A little wooden narwhal needs its two side fins, one on each flank of the chest, and one shape should serve both sides. They are for looks only, but fingers will catch on them.

Datum: a point on the fin's middle line, 7 mm out from the mid-plane and 0.4 mm under the chest's flank. From there it droops 32° below level. The chest is 13.5 mm long and about 16 mm high, in walnut, and a socket will be cut in it to fit your root with 0.1 mm of play. The socket may go 3.5 mm deep, since cords run inside, and may be 8 mm long at most. The tip must stay within 25 mm of the mid-plane. Edges must be friendly to the hand. The figure hangs on thin wires, so keep each fin under half a gram. 800 a year.

One shape fits both flanks if it is symmetrical about its own mid-plane, so I rout the fin flat from thin walnut board and round its edges from both faces.

It is 2.5 mm thick. The 1 mm rounding leaves a narrow flat between the curves and no sharp edge for a finger. The blade is 6.5 mm wide at the chest and 17 mm long. Two arcs sweep it back to a round tip of 1.3 mm radius, set 3 mm behind the root's middle. At 32° of droop the tip lies 7 + 17 × cos 32° = 21 mm from the mid-plane.

The root reaches 3 mm inward from the datum and is glued. It keeps the blade's full width and the same rounded corners, so a small cutter can make the socket. With a root this wide the glue has a good area against a finger's pull. Even as a full rectangle the fin would weigh about 0.2 g.

The model, in OpenSCAD:

```openscad
// Fin.

$fn = 96;

FIN_THICK = 2.5;
FIN_CHORD = 6.5;
FIN_SPAN = 17;
FIN_TIP_X = 3;
FIN_TIP_R = 1.3;
FIN_EDGE = 1;
FIN_ROOT = 3;

lead = -FIN_CHORD / 2;
trail = FIN_CHORD / 2;
tip = [FIN_TIP_X, FIN_SPAN - FIN_TIP_R];

// arcs from the root that touch the round tip
function side_radius(start, side) =
    let (across = tip.x - start, along = tip.y)
    (across^2 + along^2 - FIN_TIP_R^2) / (2 * (across + side * FIN_TIP_R));

lead_r = side_radius(lead, -1);
trail_r = side_radius(trail, 1);
lead_x = lead + lead_r;     // arc centres, on the x axis
trail_x = trail + trail_r;
lead_angle = atan2(tip.y, tip.x - lead_x);
trail_angle = atan2(tip.y, tip.x - trail_x);

function arc(centre, r, from, to, steps, first = 0, last = 0) =
    [for (i = [first : steps - last])
        let (a = from + (to - from) * i / steps)
        centre + r * [cos(a), sin(a)]];

// Outline drawn in by inset everywhere but at the flat root end
function fin_outline(inset) = concat(
    [[lead + inset, -FIN_ROOT], [trail - inset, -FIN_ROOT]],
    arc([trail_x, 0], trail_r + inset, 180, trail_angle, $fn / 4),
    arc(tip, FIN_TIP_R - inset, trail_angle - 180, lead_angle, $fn / 2, 1, 1),
    arc([lead_x, 0], lead_r - inset, lead_angle, 180, $fn / 4)
);

module fin() {
    steps = $fn / 6;
    flat = FIN_THICK / 2 - FIN_EDGE;

    // [inset, z] up the rounded edge, from the bottom face to the top face
    levels = [for (side = [-1, 1], i = [0 : steps])
        let (a = 90 * i / steps + (side < 0 ? -90 : 0))
        [FIN_EDGE * (1 - cos(a)), side * flat + FIN_EDGE * sin(a)]];

    n = len(fin_outline(0));
    top = (len(levels) - 1) * n;

    polyhedron(
        points = [for (level = levels, p = fin_outline(level[0])) [p.x, p.y, level[1]]],
        faces = concat(
            [[for (i = [0 : n - 1]) i]],
            [[for (i = [n - 1 : -1 : 0]) top + i]],
            [for (k = [0 : len(levels) - 2], i = [0 : n - 1], half = [0, 1])
                let (j = (i + 1) % n, low = k * n, high = low + n)
                half == 0 ? [low + i, high + i, high + j]
                          : [low + i, high + j, low + j]]
        ),
        convexity = 4
    );
}

fin();
```
